On top of a micro servo's overload coupling, a cap holds down a coil spring, 5.9 mm outside with 0.8 mm wire, and keeps it centred. The cap stops on the flat end of a 4 mm post inside the spring, level with the spring's upper end, and an M2.5 button screw with a 4.7 mm head clamps it there from above. The spring pushes up with 16 N all the time and with 36 N during a knock; the cap is in plain view, and the yearly need is 30,000.

Post and spring end at the same height, so one flat pocket seats both. It is 6.1 mm across, which leaves 0.1 mm round the spring, and its 0.4 mm depth is half a wire, enough to centre the last coil.

Above the pocket 0.8 mm of material remains. The spring pushes at 2.55 mm mean radius and the screw head reaches to 2.35 mm, so the cap hardly bends. Shear round the head is 36 / (3.14 x 4.7 x 0.8) = 3 MPa. Acetal carries that, and creeps little under the standing 16 N.

The outside is 7.3 mm, for a 0.6 mm rim round the pocket, with a rounded top edge because it shows. A plain 2.6 mm hole clears the screw. The cap is moulded, parted at its underside, with pocket and hole on one core.

The model, in FreeCAD:

```python
"""Spring cap."""

import FreeCAD as App
import Part
from FreeCAD import Vector

LEAD_IN = 0.2
POST_BORE = 2.6
SPRING_SEAT_D = 6.1
CAP_POCKET = 0.4
CAP_D = 7.3
CAP_T = 1.2

cap = Part.makeCylinder(CAP_D / 2, CAP_T)
top_edges = [
    e for e in cap.Edges
    if isinstance(e.Curve, Part.Circle) and abs(e.CenterOfMass.z - CAP_T) < 1e-6
]
cap = cap.makeFillet(LEAD_IN, top_edges)
cap = cap.cut(Part.makeCylinder(SPRING_SEAT_D / 2, CAP_POCKET))
cap = cap.cut(Part.makeCylinder(POST_BORE / 2, CAP_T))

result = cap
Part.show(result)
```
